Two identical end pieces clamp a magnet row to form the piston of a 15 mm bore air cylinder. Positions run outward from the face on the row.

- Row: 24 mm long, 14.4 mm across.
- Shaft through the row: 3.9 mm body, 27 mm long, with 60 degree conical shoulders and M3 ends reaching 7 mm beyond them. It seats in one end piece only; the other must clamp the row.
- Wear ring next to the row: 12 mm hole, 14.9 mm outside, 2 mm wide.
- Seal, on one of the two pieces: needs a groove 11.2 mm in diameter and 1.6 mm wide.
- Elastic bumper at the outer end: 12 mm across, 4 mm hole, 2 mm thick. Beyond it the cylinder's cover has a 6 mm air hole.
- Tightening torque 0.6 N m; 137 N of pull from the magnets; no air through the middle.
- Keep it short: each millimetre lengthens the cylinder by two. 40,000 a year.

Free-cutting brass C360 is turned from bar, so that ring seat, seal groove and thread come from one chucking and stay concentric. It is also non-magnetic beside the magnets.

The body is 14.5 mm across, 0.25 mm clear of the bore, and leaves the running to the wear ring. The ring's seat is 2.2 mm long for a 2 mm ring, so the row is clamped through metal and not through plastic.

Inside, a 4 mm pilot centres the shaft and ends in a 60 degree seat. With 1.7 mm pilots, the 27 mm shaft body can reach only one seat. The M3 thread ends at 9.6 mm in a blind hole, which blocks the air path.

The nose is 13 mm across with two flats at 11 mm for tightening. A 4 mm neck and a 5.4 mm button hold the bumper; the button's rounded end enters the air hole. Overall length is 15.3 mm. Both pieces have the seal groove, so one drawing serves both ends.

CAD program (FreeCAD, mm):

```python
"""Piston half. The face that bears on the stack is at z = 0."""

from math import radians, tan

import FreeCAD as App
import Part
from FreeCAD import Vector

LEAD_IN = 0.3
DRILL_POINT = 118
PISTON_D, PISTON_L = 14.5, 11.3
INNER_RING_HOLE = 12  # the split ring lies snug on its seat, and so keeps the seal centred
RING_SEAT_D, RING_SEAT_L = INNER_RING_HOLE, 2.2  # longer than the ring, so that the stack is clamped through metal
SEAL_GROOVE_D, SEAL_GROOVE_Z, SEAL_GROOVE_W = 11.2, 3.8, 1.6
NOSE_D, NOSE_Z, NOSE_RAMP = 13, 7.2, 0.8
NOSE_AF = 11  # two flats on the nose, by which the halves are tightened
NECK_D = 4
BUTTON_D, BUTTON_L, BUTTON_R = 5.4, 2, 1
PILOT_D, PILOT_DEPTH = 4, 1.7
SEAT_ANGLE = 60  # of the cone at the pilot hole's end, and of the shaft's shoulder that stops on it
RUN_OUT_D, RUN_OUT_DEPTH = 3.4, 3.7  # room for the run-out of the shaft's thread
PISTON_TAP_DEPTH, PISTON_DRILL_DEPTH = 9.6, 10.4
SHAFT_THREAD = 3
SHAFT_PITCH = 0.5
SEAT_SLOPE = tan(radians(SEAT_ANGLE / 2))
BUMPER_T = 2


def half_section(*points):
    """The face of a round piece: (radius, z) points in the XZ plane."""
    corners = [Vector(x, 0, z) for x, z in points]
    return Part.Face(Part.makePolygon(corners + corners[:1]))


def point_length(d):
    return d / 2 / tan(radians(DRILL_POINT / 2))


r, groove_end = PISTON_D / 2, SEAL_GROOVE_Z + SEAL_GROOVE_W
neck_end = PISTON_L + BUMPER_T
core = SHAFT_THREAD - SHAFT_PITCH
piston = half_section(
    (0, 0), (RING_SEAT_D / 2 - LEAD_IN, 0), (RING_SEAT_D / 2, LEAD_IN), (RING_SEAT_D / 2, RING_SEAT_L), (r, RING_SEAT_L),
    (r, SEAL_GROOVE_Z), (SEAL_GROOVE_D / 2, SEAL_GROOVE_Z), (SEAL_GROOVE_D / 2, groove_end), (r, groove_end),
    (r, NOSE_Z), (NOSE_D / 2, NOSE_Z + NOSE_RAMP), (NOSE_D / 2, PISTON_L - LEAD_IN), (NOSE_D / 2 - LEAD_IN, PISTON_L),
    (NECK_D / 2, PISTON_L), (NECK_D / 2, neck_end), (BUTTON_D / 2, neck_end),
    (BUTTON_D / 2, neck_end + BUTTON_L), (0, neck_end + BUTTON_L),
).revolve(Vector(0, 0, 0), Vector(0, 0, 1), 360)
button_rim = [e for e in piston.Edges
              if isinstance(e.Curve, Part.Circle) and abs(e.CenterOfMass.z - neck_end - BUTTON_L) < 1e-4]
piston = piston.makeFillet(BUTTON_R, button_rim)

# spanner flats
flat_z = NOSE_Z + NOSE_RAMP
flat_depth = (PISTON_D - NOSE_AF) / 2
flats = [Part.makeBox(PISTON_D, flat_depth, PISTON_L - flat_z, Vector(-r, y, flat_z))
         for y in (-r, NOSE_AF / 2)]

# pilot hole, seat, run-out and blind thread: no air passes along the shaft
bore = half_section(
    (0, 0), (PILOT_D / 2 + LEAD_IN, 0), (PILOT_D / 2, LEAD_IN), (PILOT_D / 2, PILOT_DEPTH),
    (RUN_OUT_D / 2, PILOT_DEPTH + (PILOT_D - RUN_OUT_D) / 2 / SEAT_SLOPE), (RUN_OUT_D / 2, RUN_OUT_DEPTH),
    (SHAFT_THREAD / 2, RUN_OUT_DEPTH + point_length(RUN_OUT_D - SHAFT_THREAD)), (SHAFT_THREAD / 2, PISTON_TAP_DEPTH),
    (core / 2, PISTON_TAP_DEPTH), (core / 2, PISTON_DRILL_DEPTH),
    (0, PISTON_DRILL_DEPTH + point_length(core)),
).revolve(Vector(0, 0, 0), Vector(0, 0, 1), 360)

result = piston.cut(flats).cut(bore).removeSplitter()
Part.show(result)
```
